The tall hood over our filter needs side walls you can see through. They don't move, and people rarely touch them. Each hood has two; we need 40 a year.

Measure from the lower front corner, y rearward and z up. The wall closes a space 100 mm deep, from z 0 to the hood's top face at z 332. Front and rear corner posts have M4 threads at y 16 and 89, at z 20, 150 and 280. Below z 174 a metal side plate lies against the outside, with 4.5 mm holes at the lower two heights, and its screws also go through the wall. The front and top panes end just short of the inside face. Room temperature can swing by 20 °C, and the posts are aluminium. When the front guard is lifted, up to 2 N m reaches this wall through the posts.

Clear, fixed and seldom knocked: acrylic does that at a lower price than polycarbonate and scratches less. I rout it from 6 mm sheet to 100 × 334 mm. The extra 2 mm over the hood's top face forms a lip that hides the edge of the top pane.

Six holes match the posts. They are 5 mm for M4 screws. Between the outer screws, 260 mm apart, acrylic and aluminium move by about 47 × 10⁻⁶ × 260 × 20 = 0.24 mm; the 0.5 mm of play round each screw takes that without cracking the pane.

The lower four screws clamp the wall between side plate and post, so most of the 2 N m goes straight into metal. No bends, threads or pockets are needed, and the same pane fits left and right.

The model, in build123d:

```python
"""Housing side, drawn lying: x runs rearward, y up the wall, and z through its thickness.

The lower front corner lies at x 150, y 150, so take 150 off both for the brief's y and z.
"""

import math
from build123d import *

PANE_HOLE, SMALL_PANE_HOLE = 5, 3.6  # M4 and M3 in plastic, with room for heat
WING_Y = 150
BAY_TOP = 150
PANE = 6
HOUSING_D, HOUSING_TOP, HOUSING_LIP = 100, 482, 2
HOUSING_PLAY = 0.8  # each side of front, top and back, for the thickness of the side panes
HOUSING_POST = (12, 20)
BACK_T = 1
BACK_Y = WING_Y + HOUSING_D - BACK_T
HOUSING_POST_Y = (WING_Y + PANE + HOUSING_POST[1] / 2, BACK_Y - HOUSING_POST[1] / 2)
HOUSING_SIDE_SCREW_Z = (170, 300, 430)


def span(u0, u1, v0, v1, mode=Mode.ADD):
    """A rectangle by its edges."""
    with Locations(((u0 + u1) / 2, (v0 + v1) / 2)):
        Rectangle(abs(u1 - u0), abs(v1 - v0), mode=mode)


def holes(d, spots):
    if spots:
        with Locations(*spots):
            Circle(d / 2, mode=Mode.SUBTRACT)


u0 = WING_Y
u1 = WING_Y + HOUSING_D
v0 = BAY_TOP
v1 = HOUSING_TOP + HOUSING_LIP
spots = [(y, z) for y in HOUSING_POST_Y for z in HOUSING_SIDE_SCREW_Z]
small = ()
notches = ()

with BuildPart() as sheet:
    with BuildSketch():
        span(u0, u1, v0, v1)
        holes(PANE_HOLE, spots)
        holes(SMALL_PANE_HOLE, small)
        for u, v in notches:
            with Locations((math.copysign(u1, u), v)):
                SlotCenterToCenter(2 * (u1 - abs(u) + HOUSING_PLAY), PANE_HOLE, mode=Mode.SUBTRACT)
    extrude(amount=PANE)

result = sheet.part
```
